Bolted to a robot's wrist, this body carries an 800 kg tool coupling's lock and forms its air cylinders, for 8 bar; 300 a year. Heights count from the coupling face. A ball-cage flange, 169.96 × 14, pulls down with 60 kN through twelve M8 screws on circle 154. A piston for a 120 bore strokes 21, its seal travelling from 26.4 to 47.4. A 174.94 cover seats at 52.9 with six M6 × 25 screws, which draw it down against the piston's spring, 700 N. Two pins (shank 25 × 36) at (−135, 95) and (132, −92) take 23 kN each sideways. At x = ∓167.5, y = ∓104, height 30, lie two bolt cylinders, 28 bore, each with a 44 × 30 × 26 block. The tool's two lugs, each a 10 × 24 tongue at x = ∓153.5, y = ∓104, rise through the coupling face into the blocks. The robot has M16 threads on circle 200 and two 12 mm dowels. Connector plate, 65 × 48 × 4, two M8 piston sensors and two flat tool sensors fit the ends. Ports are G1/4 and G1/8. Modules use M6 side rows and ten-hole end patterns.

One block does the work of frame, cylinder and manifold, so I mill it from 7075-T6 plate, gun drill the airways, hone the bores and hard anodise with the fits masked. Aluminium keeps it light and lets magnetic sensors read through the 5.5 mm left between their holes and the cylinder.

The body is 60 thick. The M16 heads sink into the coupling face, outside the cage's seat.

The piston's seal must never cross a hole. Unlock air therefore enters through a notch that ends at height 22, below the seal's lowest place at 26.4. Lock air climbs a riser outside the bore and comes in under the cover.

Airways are straight 4.2 drillings, thirteen of them closed with M5 plugs. Each bolt's cylinder starts at 29 for the block's pilot and steps to 28, with lead-ins for the seals. The block's recess is open toward the robot, so a cutter reaches it easily.

CAD program (CadQuery, mm):

```python
"""Master body."""

import cadquery as cq
from math import cos, radians, sin, tan

G18, G14 = 9.73, 13.16  # ISO 228 G1/8 and G1/4
THREAD = {4: (0.7, 3.3), 5: (0.8, 4.2), 6: (1, 5), 8: (1.25, 6.8), 10: (1.5, 8.5), G18: (0.907, 8.8), G14: (1.337, 11.8)}
CLEAR = {4: 4.5, 5: 5.5, 6: 6.6, 8: 8.6, 10: 11}
SINK = {5: 10, 6: 11, 8: 13.6, 10: 17.5}
SUNK = 0.5  # heads lie this far under their face
RUN_OUT = 3  # pitches drilled beyond a thread
PLAY = 0.1
EDGE, ROOT = 0.5, 1  # broken edges; mouths of the pin seats, clear of the pins' root radius
SIZE, WIDTH, THICK, CORNER = 335, 300, 60, 1.5
END, SIDE = SIZE / 2, WIDTH / 2
LEDGE_FROM, LEDGE_TO, LEDGE_CORNER = 19, 30, 9
LEDGE_ROW, LEDGE_GROUPS, LEDGE_PITCH, LEDGE_STEP, LEDGE_M, LEDGE_DOWEL = 158.5, 8, 40, 10, 6, 5
MODULE_Y, MODULE_DEEP = 95, 9  # module pattern on each end
MODULE_HOLES = {5: [(-47.5, 8), (47.5, 8), (47.5, 53), (0, 44.5), (0, 33.5), (-47.5, 53)],
                6: [(-38, 8), (38, 8), (0, 25), (0, 53)]}
FLANGE_HOLE, FLANGE_SINK, FLANGE_SINK_DEEP, FLANGE_DOWEL = 17.5, 26, 18, 12  # M16 cap screws, dowels H7
ROBOT_CIRCLE, ROBOT_ANGLES = 200, [*range(30, 151, 20), *range(210, 331, 20)]  # circle of ISO 9409-1-200, with more holes than it has
DOWEL_ANGLES = (0, 180)  # ISO 9409-1: midway between two of the six screws
ROBOT_DOWEL_DEEP = 12
ENDS = (0, 180)  # the safety lock is repeated, turned about the axis
PINS = [(-135, 95), (132, -92)]
PIN_SHANK = 25
PIN_SEAT = 37
PIN_M = 8
CAGE_FLANGE, CAGE_CIRCLE, CAGE_ANGLES, CAGE_M = 170, 154, range(15, 360, 30), 8
CAGE_TOP, CAGE_TAP = 14, 17
STROKE = 21
BORE = 120
BORE_LEAD = 1.5
LEAD_ANGLE = 30
PISTON_H = 19.5
COVER_D = 175
COVER_RECESS_DEEP = 1.5
COVER_CIRCLE, COVER_ANGLES, COVER_M, COVER_TAP = 158, range(30, 360, 60), 6, 24  # the screws hold for 22, the spring is slack after 17.5
LEAD_SLOPE = tan(radians(LEAD_ANGLE))
FLOOR_Z = CAGE_TOP - PLAY  # the cylinder's floor is a rod gland carried by the cage, 0.1 short of the cage's seat
COVER_Z = FLOOR_Z + PISTON_H + STROKE - COVER_RECESS_DEEP
FACE_GROOVE = (127, 134, 1.9)
COVER_GROOVE = (139, 146, 1.9)
PANEL_GROOVE = (40.6, 45, 1.15)
LUG_X, LUG_Y, BOLT_Z = -153.5, -104, 30
SENSOR_SUNK = 0.3
SLOT_T, SLOT_W, SLOT_ROUND = 16, 30, 3.5
BLOCK_W = 44
BLOCK_H = 30
BLOCK_ROUND = 5
BLOCK_PITCH = (34, 20)
BLOCK_M = 4
RECESS_W, RECESS_Z = BLOCK_W + 1, BOLT_Z - (BLOCK_H + 1) / 2  # clear of the block, which its pilot centres
BLOCK_L = 26
BLOCK_TAP = 10
GUIDE_L = 9
BOLT_BORE = 28
BOLT_STROKE = 20
SEAL_LEAD = 0.5
PILOT_D, PILOT_SEAT = 29, 40  # the seat runs on past the opening port, so the bolt's seal passes it unsqueezed
COLLAR_L = 4
BOLT_PISTON_L = 9
BOLT_SPRING_SEAT = 19
BODY_POCKET = 43
BOLT_FLOOR = BLOCK_L + GUIDE_L + COLLAR_L + BOLT_PISTON_L + BOLT_STROKE
BOLT_STEPS = [(PILOT_D, BLOCK_L, PILOT_SEAT), (BOLT_BORE, PILOT_SEAT, BOLT_FLOOR)]  # bore, from, to
SAFETY_Y, SAFETY_OPEN_Z, SAFETY_LOCK_Z, SAFETY_DEEP = -137.5, 15, 45, 9
MAIN_Y, LOW_Z, HIGH_Z, MAIN_DEEP = 10, 19.5, 42, 14  # unlock and lock
NOTCH_X, NOTCH_D, NOTCH_Z, RISER_X = 55, 12, 22, 65  # a notch leads under the piston, a riser over it: its seal passes no hole
PLUG_M = 5
PLUG_TAP = 7
OVERRUN = 3
AIR_D = THREAD[PLUG_M][1]
OPEN_X, OPEN_FAR_X, OPEN_Z, LOCK_X, LOCK_FAR_X, LOCK_Z = 130, 111, 10.5, 94, 120.5, 44
OPEN_GALLERY_Z, BRIDGE_Z = 13, 53
GALLERIES = [((-END, SAFETY_Y, OPEN_GALLERY_Z), "+X", END + OPEN_FAR_X),  # mouth, way, length to the last crossing
             ((-END, SAFETY_Y, SAFETY_LOCK_Z), "+X", END + LOCK_FAR_X),
             ((END, MAIN_Y, LOW_Z), "-X", END - BORE / 2),
             ((END, MAIN_Y, HIGH_Z), "-X", END - RISER_X - OVERRUN),  # ends in the riser
             ((RISER_X, MAIN_Y, COVER_Z), "-Z", COVER_Z - HIGH_Z)]
PLUGGED = [((-OPEN_X, -SIDE, OPEN_Z), "+Y", SIDE + LUG_Y),  # near bolt, opening
           ((-OPEN_X, LUG_Y, 0), "+Z", BOLT_Z - BOLT_BORE / 2),
           ((-LOCK_X, -SIDE, LOCK_Z), "+Y", SIDE + LUG_Y),  # near bolt, locking
           ((-LOCK_X, LUG_Y, 0), "+Z", LOCK_Z),
           ((OPEN_FAR_X, -SIDE, OPEN_Z), "+Y", SIDE - SAFETY_Y),  # far bolt, opening
           ((END, -SAFETY_Y, OPEN_GALLERY_Z), "-X", END - OPEN_FAR_X),
           ((OPEN_X, SIDE, OPEN_Z), "-Y", SIDE + LUG_Y),
           ((OPEN_X, -LUG_Y, 0), "+Z", BOLT_Z - BOLT_BORE / 2),
           ((LOCK_FAR_X, -SIDE, LOCK_Z), "+Y", SIDE),  # far bolt, locking
           ((LOCK_FAR_X, 0, 0), "+Z", BRIDGE_Z),
           ((LOCK_FAR_X, SIDE, BRIDGE_Z), "-Y", SIDE),
           ((END - BLOCK_L, -LUG_Y, BRIDGE_Z), "-X", END - BLOCK_L - LOCK_X),
           ((LOCK_X, -LUG_Y, 0), "+Z", BRIDGE_Z)]
WAYS = {"+X": (1, 0, 0), "-X": (-1, 0, 0), "+Y": (0, 1, 0), "-Y": (0, -1, 0), "+Z": (0, 0, 1), "-Z": (0, 0, -1)}
PANEL_W, PANEL_H, PANEL_ROUND, PANEL_Z, PANEL_GAP, PANEL_PITCH, PANEL_M = 65, 48, 4, 30, 0.3, (53, 36), 4
PANEL_T, PANEL_TAP, WELL_D, WELL_DEEP = 4, 10, 38, 51
PROBE_M = 8
PROBE_PITCH = 1
PROBE_L = 50
PROBE_TAP = 14
PROBE_GAP = 1
PROBE_ZS = (23, 40)
SENSOR_Y, SENSOR_L, SENSOR_W, SENSOR_H, SENSOR_ROUND, SENSOR_GAP = -71, 22.5, 19.5, 11, 3, 0.25
SENSOR_SCREW = 16
SENSOR_M = 4
SENSOR_TAP = 11
SENSOR_SEAT = SENSOR_H + SENSOR_SUNK


def circle(d, angles, z=0):
    """Points of a bolt circle."""
    return [(d / 2 * cos(radians(a)), d / 2 * sin(radians(a)), z) for a in angles]


def corners(w, h):
    return [(-w / 2, -h / 2), (w / 2, -h / 2), (w / 2, h / 2), (-w / 2, h / 2)]


def mouth(at, way):
    """The place of a hole that runs along way; its z points out of the work."""
    x_dir = (0, 1, 0) if "X" in way else (1, 0, 0)
    return cq.Location(cq.Plane(at, x_dir, -cq.Vector(*WAYS[way])))


def mouths(points, way, turns=(0,)):
    return [cq.Location((0, 0, 0), (0, 0, 1), a) * mouth(p, way) for a in turns for p in points]


def put(tool, places):
    """Copies of a tool, one at each place."""
    return cq.Workplane("XY").newObject([tool.val().moved(place) for place in places])


def bore(d, depth):
    return cq.Workplane("XY", origin=(0, 0, -depth)).cylinder(depth, d / 2, centered=(True, True, False))


def lead_in(d, width):
    depth = width / LEAD_SLOPE
    return (
        cq.Workplane("XZ")
        .polyline([(0, 0), (d / 2 + width, 0), (d / 2, -depth), (0, -depth)])
        .close()
        .revolve(360, (0, 0, 0), (0, 1, 0))
    )


def tap(m, depth):
    pitch, core = THREAD[m]
    return bore(m, depth).union(bore(core, depth + RUN_OUT * pitch))


def sink(m, depth):
    """Clearance hole and counterbore for a cap screw."""
    return bore(CLEAR[m], depth).union(bore(SINK[m], m + SUNK))


def pocket(w, h, radius, depth):
    return cq.Workplane("XY").rect(w, h).extrude(-depth).edges("|Z").fillet(radius)


def face_groove(inner, outer, depth):
    return cq.Workplane("XY").circle(outer / 2).circle(inner / 2).extrude(-depth)


def rims(piece, *places):
    """The circular edges at (diameter, z)."""
    return piece.edges("%CIRCLE").filter(
        lambda e: any(abs(2 * e.radius() - d) < 0.01 and abs(e.Center().z - z) < 0.01 for d, z in places)
    )


# plate with its ledges; the coupling face is z = 0
ledges = (
    cq.Workplane("XY", origin=(0, 0, LEDGE_FROM))
    .rect(SIZE, SIZE)
    .extrude(LEDGE_TO - LEDGE_FROM)
    .edges("|Z")
    .chamfer(LEDGE_CORNER)
    .rarray(LEDGE_PITCH, 2 * LEDGE_ROW, LEDGE_GROUPS, 2)
    .circle(LEDGE_DOWEL / 2)
    .cutThruAll()
    .rarray(2 * LEDGE_STEP, 2 * LEDGE_ROW, 2 * LEDGE_GROUPS, 2)
    .circle(LEDGE_M / 2)
    .cutThruAll()
)
body = (
    cq.Workplane("XY")
    .rect(SIZE, WIDTH)
    .extrude(THICK)
    .edges("|Z")
    .chamfer(CORNER)
    .faces("|Z")
    .edges()
    .chamfer(EDGE)
    .union(ledges)
)
for m, holes in MODULE_HOLES.items():
    body = body.cut(put(tap(m, MODULE_DEEP), mouths([(-END, MODULE_Y + y, z) for y, z in holes], "+X", ENDS)))

# cylinder, with the seats of cage and cover
body = body.cut(put(bore(BORE, THICK), mouths([(0, 0, 0)], "+Z")))
for d, face, seat, way, groove in ((CAGE_FLANGE, 0, CAGE_TOP, "+Z", FACE_GROOVE), (COVER_D, THICK, COVER_Z, "-Z", COVER_GROOVE)):
    body = body.cut(put(bore(d, abs(seat - face)), mouths([(0, 0, face)], way)))
    body = body.cut(put(lead_in(BORE, BORE_LEAD), mouths([(0, 0, seat)], way)))
    body = body.cut(put(face_groove(*groove), mouths([(0, 0, seat)], way)))
body = body.cut(put(bore(NOTCH_D, NOTCH_Z), mouths([(NOTCH_X, MAIN_Y, 0)], "+Z")))
body = body.cut(put(tap(CAGE_M, CAGE_TAP), mouths(circle(CAGE_CIRCLE, CAGE_ANGLES, CAGE_TOP), "+Z")))
body = body.cut(put(tap(COVER_M, COVER_TAP), mouths(circle(COVER_CIRCLE, COVER_ANGLES, COVER_Z), "-Z")))

# robot flange
flange_screw = bore(FLANGE_HOLE, THICK).union(bore(FLANGE_SINK, FLANGE_SINK_DEEP))
body = body.cut(put(flange_screw, mouths(circle(ROBOT_CIRCLE, ROBOT_ANGLES), "+Z")))
body = body.cut(put(bore(FLANGE_DOWEL, ROBOT_DOWEL_DEEP), mouths(circle(ROBOT_CIRCLE, DOWEL_ANGLES, THICK), "-Z")))

# pin seats
body = body.cut(put(bore(PIN_SHANK, PIN_SEAT), mouths([(x, y, 0) for x, y in PINS], "+Z")))
body = rims(body, (PIN_SHANK, 0)).chamfer(ROOT)
body = rims(body, (CAGE_FLANGE, 0), (COVER_D, THICK)).chamfer(EDGE)
body = body.cut(put(sink(PIN_M, THICK), mouths([(x, y, THICK) for x, y in PINS], "-Z")))

# safety locks: lug slot, recess for the block, stepped cylinder
body = body.cut(put(pocket(SLOT_T, SLOT_W, SLOT_ROUND, BOLT_Z), mouths([(LUG_X, LUG_Y, 0)], "+Z", ENDS)))
body = body.cut(put(pocket(RECESS_W, 2 * (THICK - RECESS_Z), BLOCK_ROUND, BLOCK_L),
                    mouths([(-END, LUG_Y, THICK)], "+X", ENDS)))
for d, start, floor in BOLT_STEPS:
    places = mouths([(start - END, LUG_Y, BOLT_Z)], "+X", ENDS)
    body = body.cut(put(bore(d, floor - start), places))
    body = body.cut(put(lead_in(d, SEAL_LEAD), places))
body = body.cut(put(bore(BOLT_SPRING_SEAT, BODY_POCKET), mouths([(BOLT_FLOOR - END, LUG_Y, BOLT_Z)], "+X", ENDS)))
body = body.cut(put(tap(BLOCK_M, BLOCK_TAP),
                    mouths([(BLOCK_L - END, LUG_Y + y, BOLT_Z + z) for y, z in corners(*BLOCK_PITCH)], "+X", ENDS)))

# tool presence sensors
body = body.cut(put(pocket(2 * (SENSOR_L + SENSOR_GAP), SENSOR_W + 2 * SENSOR_GAP, SENSOR_ROUND + SENSOR_GAP, SENSOR_SEAT),
                    mouths([(-END, SENSOR_Y, 0)], "+Z", ENDS)))
body = body.cut(put(tap(SENSOR_M, SENSOR_TAP), mouths([(SENSOR_SCREW - END, SENSOR_Y, SENSOR_SEAT)], "+Z", ENDS)))

# connector well and piston sensors
panel = mouths([(-END, 0, PANEL_Z)], "+X")
body = body.cut(put(pocket(PANEL_W + 2 * PANEL_GAP, PANEL_H + 2 * PANEL_GAP, PANEL_ROUND + PANEL_GAP, PANEL_T), panel))
body = body.cut(put(bore(WELL_D, WELL_DEEP), panel))
well_rim = cq.selectors.NearestToPointSelector((PANEL_T - END, 0, PANEL_Z))
body = body.edges(well_rim).chamfer(EDGE)  # the leads slide in over this edge
body = body.cut(put(face_groove(*PANEL_GROOVE), mouths([(PANEL_T - END, 0, PANEL_Z)], "+X")))
body = body.cut(put(tap(PANEL_M, PANEL_TAP),
                    mouths([(PANEL_T - END, y, PANEL_Z + z) for y, z in corners(*PANEL_PITCH)], "+X")))
probe = bore(PROBE_M, PROBE_TAP).union(bore(PROBE_M - PROBE_PITCH, PROBE_L + PROBE_GAP))
body = body.cut(put(probe, mouths([(WELL_DEEP - END, 0, z) for z in PROBE_ZS], "+X")))

# ports and air drillings
body = body.cut(put(tap(G18, SAFETY_DEEP),
                    mouths([(-END, SAFETY_Y, SAFETY_OPEN_Z), (-END, SAFETY_Y, SAFETY_LOCK_Z)], "+X")))
body = body.cut(put(tap(G14, MAIN_DEEP), mouths([(END, MAIN_Y, LOW_Z), (END, MAIN_Y, HIGH_Z)], "-X")))
for at, way, length in GALLERIES + PLUGGED:
    body = body.cut(put(bore(AIR_D, length + OVERRUN), [mouth(at, way)]))
body = body.cut(put(bore(PLUG_M, PLUG_TAP), [mouth(at, way) for at, way, _ in PLUGGED]))

result = body
```
